This part lies on the lower carriage of an XY stage and carries an upright plate, to which the second axis is bolted. Datum: the carriage face's middle, x along its travel (mm).
- Carriage: face 93 x 72; M5 threads at (±34, ±30); 4.02 dowel holes at (10, 26) and (-10, -26).
- Belt clamp screws, with 7 mm heads sunk in the carriage at (±36, ±12.5), move ±3 along x. A key must reach them from above.
- Upright: 87 wide, 10 thick, its middle plane at x 45.5. M5 threads in its lower edge at y 0 and ±30, 4.02 dowel holes at y ±38.5.
- The second axis, once bolted on, runs across above the plate: its underside is 30.5 mm above the carriage face, over x 5 to 41.5.
- The second axis must be swung square to the first, by at least 0.5 mm in 250 each way, and then stay.
- Loads: 8.3 N m of roll, 11.6 N m of yaw.
- 400 a year.

Squaring decides the holes. The plate swings on one 4 mm dowel at (10, 26). In the other carriage hole stands only a 3 mm pin, which brings the plate roughly into line for its screws. The M5 screws pass through slots 5.5 mm wide. The furthest is 71 mm from the pivot with 0.25 mm of room, which gives 0.25 / 71 x 250 = 0.88 mm each way. Friction under four M5 heads then holds the yaw. The rear two lie under the second axis, with 21 mm above their heads, too little for the 25 mm short leg of a common 4 mm key. So the front two are locked first, and the axis comes off its upright while the rear two are locked.

Slots 8 mm wide lie over the belt clamp screws for their whole travel: open at the front edge, closed at the rear. There the upright stands over the slots' last 2.5 mm, so a 3 mm key turns freely only up to about 0.3 mm short of the outer end.

The upright's screws come from below, with heads sunk 5.5 mm so the plate lies flat. Two pressed dowels place the upright.

At 400 a year it is milled from 6061-T6 flat bar, 95 x 87 x 10 mm, in two set-ups. The dowel and pin holes are reamed from one zero, so the upright is true to the pivot.

CAD program (FreeCAD, mm):

```python
"""Bracket base."""

import math
import FreeCAD as App
import Part
from FreeCAD import Vector

CLEARANCE = {3: 3.4, 4: 4.5, 5: 5.5}
DRILL_POINT = 0.3  # height of a 118 degree point, in diameters
BEVEL = 0.4  # on the edges of milled faces that show
TOOL_OUTER = (34, 30)
TOOL_INNER = (10, 26)
LOCK_X = 36
LOCK_Y = 12.5
LOCK_TRAVEL = 6
BRACKET_W, BRACKET_T, BASE_FRONT, BASE_BACK, BASE_R = 87, 10, -42, 53, 4
BASE_SLOT, SINK_W, SINK_DEPTH = 7, 9, 5.5
KEY_WAY_W, KEY_WAY_END, KEY_WAY_R = 8, -22, 1.5  # open slots over the front belt clamp's screws
KEY_SLOT_L = LOCK_TRAVEL + KEY_WAY_W  # over the rear clamp's screws
UPRIGHT_X = 40.5
BRACKET_PITCH = 30
DOWEL_Y = 38.5
DOWEL_D = 4
DOWEL_TIGHT = DOWEL_D - 0.02
CLOCK_D = 3  # a thinner pin in the carriage's second dowel hole clocks the base for its screws, and lets it swing to square the axes
CLOCK_TIGHT = CLOCK_D - 0.02  # in the base
DOWEL_DEPTH = 7


def quarters(x, y):
    return [(x, y), (-x, y), (-x, -y), (x, -y)]


def rounded(corners):
    """A face from corners (x, y, radius)."""
    points = [Vector(x, y, 0) for x, y, r in corners]
    arcs = []
    for i, (x, y, r) in enumerate(corners):
        p = points[i]
        u = (points[i - 1] - p).normalize()
        v = (points[(i + 1) % len(points)] - p).normalize()
        half = u.getAngle(v) / 2
        reach = r / math.tan(half)
        middle = p + (u + v).normalize() * (r / math.sin(half) - r)
        arcs.append((p + u * reach, middle, p + v * reach))
    edges = []
    for i, (start, middle, end) in enumerate(arcs):
        edges.append(Part.Arc(start, middle, end).toShape())
        edges.append(Part.LineSegment(end, arcs[(i + 1) % len(arcs)][0]).toShape())
    return Part.Face(Part.Wire(edges))


def slot(x, y, z, spacing, width, height, angle=0):
    """A solid slot from z up, with its end centres spacing apart."""
    a, r = spacing / 2, width / 2
    wire = Part.Wire([
        Part.LineSegment(Vector(-a, -r, 0), Vector(a, -r, 0)).toShape(),
        Part.Arc(Vector(a, -r, 0), Vector(a + r, 0, 0), Vector(a, r, 0)).toShape(),
        Part.LineSegment(Vector(a, r, 0), Vector(-a, r, 0)).toShape(),
        Part.Arc(Vector(-a, r, 0), Vector(-a - r, 0, 0), Vector(-a, -r, 0)).toShape(),
    ])
    solid = Part.Face(wire).extrude(Vector(0, 0, height))
    solid.rotate(Vector(0, 0, 0), Vector(0, 0, 1), angle)
    solid.translate(Vector(x, y, z))
    return solid


def turned(outline):
    """A solid of revolution about z from points (radius, z)."""
    points = [Vector(r, 0, z) for r, z in outline]
    face = Part.Face(Part.makePolygon(points + points[:1]))
    return face.revolve(Vector(0, 0, 0), Vector(0, 0, 1), 360)


def drilled(d, depth):
    """A blind hole from z = 0 up, with the drill's point."""
    return turned([(0, 0), (d / 2, 0), (d / 2, depth), (0, depth + DRILL_POINT * d)])


TOOL_DOWELS = quarters(*TOOL_INNER)[::2]
UPRIGHT_MIDDLE = UPRIGHT_X + BRACKET_T / 2
BRACKET_SCREWS = (-BRACKET_PITCH, 0, BRACKET_PITCH)
BASE_SLOTS = quarters(TOOL_OUTER[0], TOOL_OUTER[1] + BASE_SLOT / 2)
DOWELS = (DOWEL_Y, -DOWEL_Y)
BASE_PIVOT, BASE_CLOCK = TOOL_DOWELS
KEY_SLOTS = [(LOCK_X, y) for y in (LOCK_Y, -LOCK_Y)]


def base_outline():
    """With the two open slots in its front edge."""
    outer, inner = LOCK_Y + KEY_WAY_W / 2, LOCK_Y - KEY_WAY_W / 2
    half = [(BASE_BACK, BRACKET_W / 2, 1), (BASE_FRONT, BRACKET_W / 2, BASE_R), (BASE_FRONT, outer, KEY_WAY_R), (KEY_WAY_END, outer, KEY_WAY_W / 2 - 0.5),
            (KEY_WAY_END, inner, KEY_WAY_W / 2 - 0.5), (BASE_FRONT, inner, KEY_WAY_R)]
    return half + [(x, -y, r) for x, y, r in half[::-1]]


base = rounded(base_outline()).extrude(Vector(0, 0, BRACKET_T))
base = base.makeChamfer(BEVEL, [e for e in base.Edges if e.CenterOfMass.z > BRACKET_T - 0.01])

cuts = []
for x, y in KEY_SLOTS:
    cuts.append(slot(x, y, -1, KEY_SLOT_L - KEY_WAY_W, KEY_WAY_W, BRACKET_T + 2))
for x, y in BASE_SLOTS:
    cuts.append(slot(x, y, -1, BASE_SLOT, CLEARANCE[5], BRACKET_T + 2, 90))
    cuts.append(slot(x, y, BRACKET_T - SINK_DEPTH, BASE_SLOT, SINK_W, SINK_DEPTH + 1, 90))
# screws and dowels of the upright
for y in BRACKET_SCREWS:
    cuts.append(Part.makeCylinder(CLEARANCE[5] / 2, BRACKET_T + 2, Vector(UPRIGHT_MIDDLE, y, -1)))
    cuts.append(Part.makeCylinder(SINK_W / 2, SINK_DEPTH + 1, Vector(UPRIGHT_MIDDLE, y, -1)))
for y in DOWELS:
    cuts.append(Part.makeCylinder(DOWEL_TIGHT / 2, BRACKET_T + 2, Vector(UPRIGHT_MIDDLE, y, -1)))
# the dowel on which it swings on the carriage, and the clocking pin
for place, d in ((BASE_PIVOT, DOWEL_TIGHT), (BASE_CLOCK, CLOCK_TIGHT)):
    cuts.append(drilled(d, DOWEL_DEPTH).translated(Vector(*place, 0)))

for tool in cuts:
    base = base.cut(tool)

result = base.removeSplitter()
Part.show(result)
```
